This part closes the outer end of a turning gear drum on a crawler. Measure from the drum's end face, positive outwards.

- Drum: bore 128 H7, clear to 5 mm deep; eight M6 threads on 146 mm; an O-ring 128 x 2.5 in a gland 134.5 across and 2 deep in the end face.
- A sprocket with a 162 mm bore must pass over it.
- A gear carrier, 106 mm across, can float out to +1.
- It holds a thrust pad: shank 20 mm across, working face at -1, far end at +8. A bronze ring 52 x 2 lies behind the pad's head, its working face at +1.
- Two M10 x 1 oil plugs, 8 mm long under the head, on 1 mm copper rings: drain and level, at 54 mm radius. Heads 3 mm high, not to stand proud.
- It must come off without prying.
- 0.3 bar inside; mud, stones and washing outside. 600 a year.

At 0.3 bar the lid sees only 390 N, so plugs, pad and screw heads set its thickness, not strength. It is sand-cast in GJS-600 iron, turned all over and nickel plated.

The rim is 161.5 mm across and 9 mm thick. Counterbores 6 mm deep sink the screw heads flush and leave 3 mm under them. The middle rises to 14 mm, where each plug gets a seat 4 mm deep and 7 mm of thread, and ends level with the surface. The plugs stand 90 degrees apart: with one lowest, the other marks the level at the axis.

Inside, a recess 3 mm deep backs the 2 mm bronze ring. The pad's hole goes 5 mm further and stays blind, with 6 mm of iron outside it, so it can't leak.

A 4.5 mm spigot centres the lid in the drum, and its flat face squeezes the O-ring from 2.5 to 2 mm. Two M6 threads between the screw holes let its own screws jack it off.

CAD program (FreeCAD, mm):

```python
"""Cover."""

import math

import FreeCAD as App
import Part
from FreeCAD import Vector

HUB_AT = 100
DRUM_D, DRUM_L, COVER_T = 161.5, 103, 9  # the sprocket slips over cover and drum
COVER_AT = HUB_AT + DRUM_L
SCREW_PCD = 146
SPIGOT_D = 128
COVER_SCREWS, COVER_SPIGOT, COVER_RECESS, COVER_BORE = 8, 4.5, 3, 120
CROWN_D, CROWN_T = 130, 14  # the cover's raised middle, in which the plugs are sunk
PLUG_R, PLUG_ANGLES, PLUG_SEAT = 54, (180, 270), (17, 4)  # drain and level; counterbore, its depth
M6 = (6, 5, 15, 19)
COVER_HEAD = (6.6, 11, 6)
PAD_AT = 202
PAD_D = 20
PAD_T = 9
SPIGOT_F7 = SPIGOT_D - 0.08


def C(size):
    return "chamfer", size


def R(size):
    return "fillet", size


PAD_FLOOR = PAD_AT + PAD_T - COVER_AT
COVER_OUT = [(COVER_BORE, -COVER_SPIGOT), (SPIGOT_F7, -COVER_SPIGOT, C(0.5)), (SPIGOT_F7, 0), (DRUM_D, 0, C(0.3)), (DRUM_D, COVER_T, C(0.5)),
             (CROWN_D, COVER_T, R(1)), (CROWN_D, CROWN_T, C(1)), (0, CROWN_T)]
COVER_IN = [(0, PAD_FLOOR), (PAD_D, PAD_FLOOR), (PAD_D, COVER_RECESS, C(0.5)), (COVER_BORE, COVER_RECESS, R(0.5))]


def section(corners):
    """Half section of a turned piece."""
    points = [Vector(d / 2, 0, z) for d, z, *_ in corners]
    edges = []
    first = last = points[0]  # the outline starts at a plain corner
    for i in range(1, len(corners)):
        p = points[i]
        edge = corners[i][2:]
        if not edge:
            edges.append(Part.LineSegment(last, p).toShape())
            last = p
            continue
        dress, size = edge[0]
        back = (points[i - 1] - p).normalize() * size
        ahead = (points[(i + 1) % len(points)] - p).normalize() * size
        start, end = p + back, p + ahead
        edges.append(Part.LineSegment(last, start).toShape())
        if dress == "fillet":  # all corners are square
            middle = p + (back + ahead) * (1 - math.sqrt(0.5))
            edges.append(Part.Arc(start, middle, end).toShape())
        else:
            edges.append(Part.LineSegment(start, end).toShape())
        last = end
    edges.append(Part.LineSegment(last, first).toShape())
    return Part.Face(Part.Wire(edges))


def spaced(count, start=0):
    return [start + 360 * k / count for k in range(count)]


def circle_of(r, angles, z=0):
    """Places round the axis."""
    return [Vector(r * math.cos(math.radians(a)), r * math.sin(math.radians(a)), z) for a in angles]


def hole(place, d, depth):
    """Cylinder going down from its place."""
    return Part.makeCylinder(d / 2, depth, place - Vector(0, 0, depth))


COVER_ANGLES = spaced(COVER_SCREWS)
FORCING_ANGLES = spaced(2, 180 / COVER_SCREWS)  # two of the cover's screws jack it off in these threads
PLUG_D = 10

cover = section(COVER_OUT + COVER_IN).revolve(Vector(0, 0, 0), Vector(0, 0, 1), 360)

through = CROWN_T + COVER_SPIGOT
for place in circle_of(SCREW_PCD / 2, COVER_ANGLES, COVER_T):
    cover = cover.cut(hole(place, COVER_HEAD[0], through))
    cover = cover.cut(hole(place, COVER_HEAD[1], COVER_HEAD[2]))
for place in circle_of(SCREW_PCD / 2, FORCING_ANGLES, CROWN_T):
    cover = cover.cut(hole(place, M6[0], through))
for place in circle_of(PLUG_R, PLUG_ANGLES, CROWN_T):
    cover = cover.cut(hole(place, PLUG_D, through))
    cover = cover.cut(hole(place, PLUG_SEAT[0], PLUG_SEAT[1]))

result = cover
Part.show(result)
```
